A motor's power receptacle must stand over the frame with room beneath for its leads. Datum: the receptacle's axis and the frame's flat top.

The receptacle has a 41.3 mm square flange, four M3 holes on a 31.75 mm square, and a round back of 29 mm that reaches 10 mm down with its solder cups. Six leads up to 2 mm thick need slack, so that it can be lifted out for soldering. Five enter the frame by a 17 x 20 mm window, centred 10 mm to the rear; the earth lead ends on a screw in the frame, 14.4 mm across from the datum. The frame has four M3 threads below the receptacle's holes; they go through its wall into the motor.

The flat is free of grooves over a width of 47 mm and ends 25 mm to the rear; forward there are 85 mm. Height up to the receptacle's flange: at most 23.6 mm, since its shell ends 22.4 mm higher and may stand 46 mm over the frame. The gaskets below and above the box are 1 mm, to be squeezed to 0.8. The box must be earthed through four bare pads, 4 mm across and 0.3 mm deep, at ±9.3 along and ±17.1 across. IP65; 5,000 a year.

A hood that seals, earths and carries a plug suits die-cast A380, with only its top and its feet faced.

It is 22 mm high with a 3.5 mm roof. With 0.8 mm of gasket below and above, the receptacle stands 23.6 mm up, which uses all the height there is. The solder cups reach down 10 mm, so the leads have more than 12 mm below them. Their slack lies in front: the box runs 33 mm forward of the receptacle's axis and only 22.6 mm back, inside the end of the flat. The front is bowed.

Four columns inside carry the long screws, so their pull goes straight down and does not bend the roof. Their holes are cast with taper and need no drilling. Water can run down them past the screw heads to the frame's open threads, so the screws are set with thread sealant.

Four feet, 2.7 mm across at their ends, stand 1.1 mm below the rim. They reach 0.3 mm into the pads, which stops the rim 0.8 mm over the frame. The same feet thus set the gasket's squeeze and make the earth contact, so they are masked when the box is painted.

The model, in FreeCAD:

```python
"""Connector box. Z is the receptacle's axis and X points to the rear; z = 0 is the box's rim, 0.8 mm over the frame's flat top."""

import math
import FreeCAD as App
import Part
from FreeCAD import Vector

SQUARE = 130
STOCK = 0.5
DRAFT = 1.5
GASKET_GAP = 0.8
POWER_SHELL = dict(square=41.3, holes=31.75, thread=34.9, back=29)  # size 22, 1 3/8-18 UNEF
BOX_H, BOX_WALL, BOX_COLUMN_R, BOX_BROW = 22, 3.5, 3.8, 2.2
BOX_ROWS = ((0, 22, 22.6, -30, -33), (11, 21.6, 22.3, -28.8, -31.7), (22.5, 21.2, 22, -25.5, -28.2))  # z, half width, back, front corners, front
BOX_FOOT, BOX_FOOT_D = (9.3, 17.1), 2.8  # four faced feet on bare pads of the frame earth the box and set its gasket's squeeze
PAD_DEEP = 0.3
FOOT_H = GASKET_GAP + PAD_DEEP


def polar(radius, angle):
    return radius * math.cos(math.radians(angle)), radius * math.sin(math.radians(angle))


def turn_point(point, angle):
    c, s = polar(1, angle)
    return point[0] * c - point[1] * s, point[0] * s + point[1] * c


def four(point):
    return [turn_point(point, 90 * k) for k in range(4)]


def square(side):
    return four((side / 2, side / 2))


def slope(angle):
    return math.tan(math.radians(angle))


BOX_FEET = [(along * BOX_FOOT[0], across * BOX_FOOT[1]) for along in (1, -1) for across in (1, -1)]


def round_corner(before, corner, after, radius):
    """The start, middle and end of the arc that rounds a right-angled corner."""
    u = (before - corner).normalize()
    v = (after - corner).normalize()
    return corner + u * radius, corner + (u + v) * (radius * (1 - math.sqrt(0.5))), corner + v * radius


def join_arcs(arcs):
    """A closed wire of three-point arcs, with straight lines across the gaps."""
    edges = []
    for arc, following in zip(arcs, arcs[1:] + arcs[:1]):
        edges.append(Part.Arc(*arc).toShape())
        if (following[0] - arc[2]).Length > 1e-6:
            edges.append(Part.LineSegment(arc[2], following[0]).toShape())
    return Part.Wire(edges)


def bowed_wire(z, front, corners):
    """A plan symmetric about X with a bowed front, from the (x, y, radius) corners of its +Y half, back to front."""
    points = [Vector(corners[0][0], 0, z)] + [Vector(x, y, z) for x, y, _ in corners]
    arcs = [round_corner(points[k], points[k + 1], points[k + 2], corners[k][2]) for k in range(len(corners) - 1)]

    # the last corner is rounded between the straight side and the bow
    x, y, radius = corners[-1]
    rise = x - front
    bow = (y ** 2 + rise ** 2) / (2 * rise)
    bow_centre = Vector(front + bow, 0, z)
    centre = Vector(bow_centre.x - math.sqrt((bow - radius) ** 2 - (y - radius) ** 2), y - radius, z)
    side = Vector(0, 1, 0)
    out = (centre - bow_centre).normalize()
    arcs.append((centre + side * radius, centre + (side + out).normalize() * radius, centre + out * radius))

    mirrored = [tuple(Vector(p.x, -p.y, z) for p in reversed(arc)) for arc in reversed(arcs)]
    return join_arcs(arcs + [(arcs[-1][2], Vector(front, 0, z), mirrored[0][0])] + mirrored)


def box_outline(z, half, back, corner, front):
    """The connector box in plan: a bowed front toward the shaft."""
    return bowed_wire(z, front, [(back, half, 1.2), (corner, half, 2.5)])


def box_room(column, z=0):
    # the box's inside in plan at the height z, between its four screw columns
    lean = z * slope(2.5)
    half, at, front, column = BOX_ROWS[0][1] - 3.2 - lean, POWER_SHELL["holes"] / 2, lean - 25.5, column + lean
    near, far = at - column, at + column
    return bowed_wire(z, front - 2, [
        (half + 0.5, near, 1.5),
        (near, near, column - 0.5),
        (near, half, 1.5),
        (-near, half, 1.5),
        (-near, near, column - 0.5),
        (-far, near, column - 0.5),
        (-far, half, 1.5),
        (front, half, 1.5),
    ])


def rib_outline(x, y, z):
    """A rib in plan at the height z, growing with the draft."""
    grow = z * slope(DRAFT)
    a, b = 5 / 2 + grow, 4.4 / 2 + grow
    p = [Vector(x + i * a, y + j * b, z) for i, j in ((1, 1), (-1, 1), (-1, -1), (1, -1))]
    return join_arcs([round_corner(p[k - 1], p[k], p[(k + 1) % 4], 1 + grow) for k in range(4)])


machined = True

box = Part.makeLoft([box_outline(*row) for row in BOX_ROWS], True, False, False, 8)
top_edges = [e for e in box.Edges if e.CenterOfMass.z > BOX_ROWS[-1][0] - 0.01]
box = box.makeFillet(BOX_BROW, [min(top_edges, key=lambda e: e.CenterOfMass.x)])

box = box.cut(Part.makeLoft([box_room(BOX_COLUMN_R, z) for z in (0, BOX_H - BOX_WALL)], True, True))
box = box.makeFillet(0.8, [e for e in box.Edges if abs(e.CenterOfMass.z - (BOX_H - BOX_WALL)) < 0.01])

# four ribs with the feet
ribs = [
    Part.makeLoft([rib_outline(x, y, z) for z in (0, BOX_H - BOX_WALL + 0.5)], True, True)
    for x in (-BOX_FOOT[0] - 0.7, BOX_FOOT[0] + 0.7)
    for y in (-BOX_FOOT[1] - 0.4, BOX_FOOT[1] + 0.4)
]
feet = [
    Part.makeCone(BOX_FOOT_D / 2 - 0.1, BOX_FOOT_D / 2, FOOT_H + STOCK, Vector(x, y, -FOOT_H - STOCK))
    for x, y in BOX_FEET
]
box = box.multiFuse(ribs + feet).removeSplitter()

box = box.cut(Part.makeCone(
    POWER_SHELL["back"] / 2 + 0.7, POWER_SHELL["back"] / 2 + 0.3, BOX_WALL + STOCK, Vector(0, 0, BOX_H - BOX_WALL)
))
for x, y in square(POWER_SHELL["holes"]):
    box = box.cut(Part.makeCone(4.6 / 2, 3.4 / 2, BOX_H + STOCK, Vector(x, y, 0)))

if machined:
    box = box.common(Part.makeBox(SQUARE, SQUARE, BOX_H + FOOT_H, Vector(-SQUARE / 2, -SQUARE / 2, -FOOT_H)))

result = box
Part.show(result)
```
